Each of a drone's four legs needs a socket under the centre plate; 800 a year. The leg is a 22 mm tube that leans 19.5 degrees from upright.

Datum: where the leg's axis meets the plate's underside. The tube's end lies 10 mm down the axis, and its 4.1 mm cross hole 38 mm down, square to the plane of the lean. Four M4 screws come down through the plate, 15 mm either side along the craft and 7 mm either side across it. The joint must hold the tube without play, yet let it be taken out.

A hard landing pushes up with about 390 N at the leg's foot, 247 mm outboard of the datum. If the other legs give no help, that bends the joint with 96 N m in the plane of the lean. A 2.5 mm sensor lead comes up the tube and on through an 18 mm hole in the plate. It's exposed to rain.

The slanted seat with its threads, the close bore and the cross hole are three milling set-ups, and 800 a year doesn't call for a casting tool. I use 6061-T6, anodised.

The upper block is 42 by 28 mm, with its top cut at 19.5 degrees to lie flat on the plate. Under 96 N m it pries about its edge, 22 mm from the far pair of screws, so each of those holds about 2.2 kN, under half the proof load of a grade 8.8 M4. Their threads are 9.5 mm deep and square to the slanted face.

Below 20 mm the block narrows to a 28 mm square neck with a 22.05 mm bore. A 1.5 mm slit lets the M4 cross bolt draw the neck on to the tube, and the same bolt stops the tube from pulling out. The tube stands on a ledge round a 16 mm way, which passes the lead. The slit neck needs a drop test.

The part in build123d (millimetres):

```python
"""Leg socket. The strut runs down -z; the top is cut to lie under the lower plate. The cross bolt draws the slit neck on to the strut."""

import math
from build123d import *

PITCH = {3: 0.5, 4: 0.7, 5: 0.8, 6: 1, 8: 1}  # coarse threads, except M8, which is fine
SLIT_W = 1.5
LEG_D = 22
LEAN = 19.5
SIN, COS = math.sin(math.radians(LEAN)), math.cos(math.radians(LEAN))
SOCKET_W, SOCKET_T, SOCKET_BLOCK, SOCKET_L, SOCKET_FLOOR, SOCKET_BOLT = 42, 28, 20, 44, 10, 38
SOCKET_BORE, SOCKET_WAY, SOCKET_BOLT_D, SOCKET_THREAD = LEG_D + 0.05, 16, 4.1, 9.5
SOCKET_SCREWS = [(x, y) for x in (-15, 15) for y in (-7, 7)]
LOW, HIGH = (Align.CENTER, Align.CENTER, Align.MIN), (Align.CENTER, Align.CENTER, Align.MAX)
DOWN = (0, 0, -1)
AFT = (1, 0, 0)


def seat(at, way):
    """A place whose z points that way."""
    return Location(Plane(origin=at, z_dir=way))


def bore(at, way, d, depth):
    """Cuts a flat-bottomed hole from the part that is being built."""
    with Locations(seat(at, way)):
        Cylinder(d / 2, depth, align=LOW, mode=Mode.SUBTRACT)


def tapped(at, way, size, depth):
    """Cuts a blind thread and the tap drill's run-out below it."""
    bore(at, way, size, depth)
    bore(at, way, size - PITCH[size], depth + 2 * PITCH[size])


with BuildPart() as socket:
    with BuildSketch(Plane.XY.offset(-SOCKET_BLOCK)):
        RectangleRounded(SOCKET_W, SOCKET_T, 5)
    extrude(amount=SOCKET_BLOCK + 10)
    with BuildSketch(Plane.XY.offset(-SOCKET_L)):
        RectangleRounded(SOCKET_T, SOCKET_T, 10)
    extrude(amount=SOCKET_L - SOCKET_BLOCK)
    top = Rot(LEAN, 0, 0)
    split(bisect_by=Plane(top), keep=Keep.BOTTOM)
    bore((0, 0, -SOCKET_FLOOR), DOWN, SOCKET_BORE, SOCKET_L)
    with Locations((0, 0, -SOCKET_L)):
        Cone(SOCKET_BORE / 2 + 0.5, SOCKET_BORE / 2, 0.5, align=LOW, mode=Mode.SUBTRACT)
    Hole(SOCKET_WAY / 2)
    with Locations((0, 0, -SOCKET_BLOCK)):
        Box(SLIT_W, 2 * SOCKET_T, SOCKET_L, align=HIGH, mode=Mode.SUBTRACT)
    bore((-SOCKET_W, 0, -SOCKET_BOLT), AFT, SOCKET_BOLT_D, 2 * SOCKET_W)
    for x, y in SOCKET_SCREWS:
        tapped((top * Pos(x, y)).position, (0, SIN, -COS), 4, SOCKET_THREAD)

result = socket.part
```
